Please draw the bottom of our small electric units, which clip onto toy bricks. Datum is the middle of the underside. Below, it takes 4 x 4 studs of 4.88 x 1.7 mm on an 8 mm pitch. Above, from 2.6 mm up, stands a housing 31.8 mm square with 3.9 mm corner radii and 1.4 mm walls; the two are never parted again. A circuit board lies with its underside at 6.2 mm and needs support near all four corners. The terminals at (±12, -12) mm push down on it with up to 20 N when a child presses bricks on top. Beneath each terminal goes a disc magnet, 5 x 2.5 mm, centred 0.3 mm outward along the diagonal, with its outer side left free for a tongue of the housing, which comes down 2.9 mm out from the terminal's axis, and for a contact band round that tongue. Magnets must never come out, even after drops. Children should be able to look inside. Two per kit, 40,000 a year.

Clear polycarbonate lets the child see the board and magnets, and it is tough enough to keep the magnets shut in when a unit is dropped. It is moulded without slides.

The underside is a pocket 1.8 mm deep, just over a stud's height. Nine tubes of 6.5 mm stand between the studs. Their walls lie 2.41 mm from each stud's centre against its radius of 2.44 mm, so they grip. Ribs of 1.1 mm join the tubes and stiffen the 1.1 mm deck.

On top, four lips 12 mm long fit inside the housing with 0.1 mm of play and locate it for bonding. Under each terminal an arc of 110° cradles the magnet from the inner side and leaves the outer side open for the housing's tongue and the band. The magnet is glued to the base, but doesn't rely on that: its edge reaches 2.8 mm out, so the tongue stops it after 0.1 mm, and the deck and the board shut it in below and above. The cradle rises to 6.2 mm, so it also carries the board right beside the terminal, where the 20 N comes down. Two 2 mm pins hold up the board's other corners.

The model, in build123d:

```python
"""Block base."""

from math import atan2, cos, degrees, radians, sin
from build123d import *

PITCH = 8.0
PLAY = 0.1  # off each side of a brick
BRICK_WALL = 1.5
TUBE_D, TUBE_BORE = 6.5, 4.3  # grip tubes under several rows
DRAFT = 0.5
LEAD_IN = 0.3
BLOCK = 4 * PITCH - 2 * PLAY
BLOCK_R = 3.9
POST_AT = 1.5 * PITCH
METAL_CORNERS = [(-POST_AT, -POST_AT), (POST_AT, -POST_AT)]
STUD_CORNERS = [(-POST_AT, POST_AT), (POST_AT, POST_AT)]
BASE_H, BASE_POCKET, BASE_DECK, BASE_RIB = 2.6, 1.8, 1.1, 1.1
BASE_LIP_L, BASE_LIP_H = 12.0, 1.2  # locates the housing
REST_D = 2.0  # pins under the board's two plain corners
BOARD_T = 1.0
BOARD_TOP = 7.2
BOARD_Z = BOARD_TOP - BOARD_T
MAGNET_D = 5.0
MAGNET_OUT = 0.3
CRADLE_WALL, CRADLE_ANGLE, CRADLE_PLAY = 1.1, 110.0, 0.05
ABOVE = (Align.CENTER, Align.CENTER, Align.MIN)


def polar(radius, angle):
    return radius * cos(radians(angle)), radius * sin(radians(angle))


def level(z):
    return Plane.XY.offset(z)


def diagonal(corner, z=0.0):
    """At a corner post, with x pointing outward along the block's diagonal."""
    return Location((*corner, z), (0, 0, degrees(atan2(corner[1], corner[0]))))


deck, inner = BASE_POCKET + BASE_DECK, BLOCK - 2 * BRICK_WALL
with BuildPart() as p:
    with BuildSketch():
        RectangleRounded(BLOCK, BLOCK, BLOCK_R)
    extrude(amount=BASE_H)
    with BuildSketch(level(BASE_H)):
        RectangleRounded(inner, inner, BLOCK_R - BRICK_WALL)
    extrude(amount=deck - BASE_H)
    with BuildSketch():  # sixteen stud sockets between ribs and tubes
        RectangleRounded(inner, inner, BLOCK_R - BRICK_WALL - LEAD_IN)
        with GridLocations(PITCH, 0, 3, 1):
            Rectangle(BASE_RIB, BLOCK, mode=Mode.SUBTRACT)
        with GridLocations(0, PITCH, 1, 3):
            Rectangle(BLOCK, BASE_RIB, mode=Mode.SUBTRACT)
        with GridLocations(PITCH, PITCH, 3, 3):
            Circle(TUBE_D / 2, mode=Mode.SUBTRACT)
            Circle(TUBE_BORE / 2)
    extrude(amount=BASE_POCKET, mode=Mode.SUBTRACT)
    with Locations((0, 0, deck)), PolarLocations((inner - BASE_RIB) / 2, 4):
        Box(BASE_RIB, BASE_LIP_L, BASE_LIP_H, align=ABOVE)
    with Locations(*[(*at, deck) for at in STUD_CORNERS]):
        Cone(REST_D / 2, REST_D / 2 - PLAY, BOARD_Z - deck, align=ABOVE)
    with BuildSketch(level(deck)):  # cradles of the magnets, which also carry the board beside each post
        with Locations(*[diagonal(corner) * Pos(MAGNET_OUT, 0) for corner in METAL_CORNERS]):
            Circle(MAGNET_D / 2 + CRADLE_PLAY + CRADLE_WALL)
            Circle(MAGNET_D / 2 + CRADLE_PLAY, mode=Mode.SUBTRACT)
            mouth = [polar(MAGNET_D + 1, k * (180 - CRADLE_ANGLE / 2) / 2) for k in range(-2, 3)]
            Polygon((0, 0), *mouth, align=None, mode=Mode.SUBTRACT)
    extrude(amount=BOARD_Z - deck, taper=DRAFT)

result = p.part
```
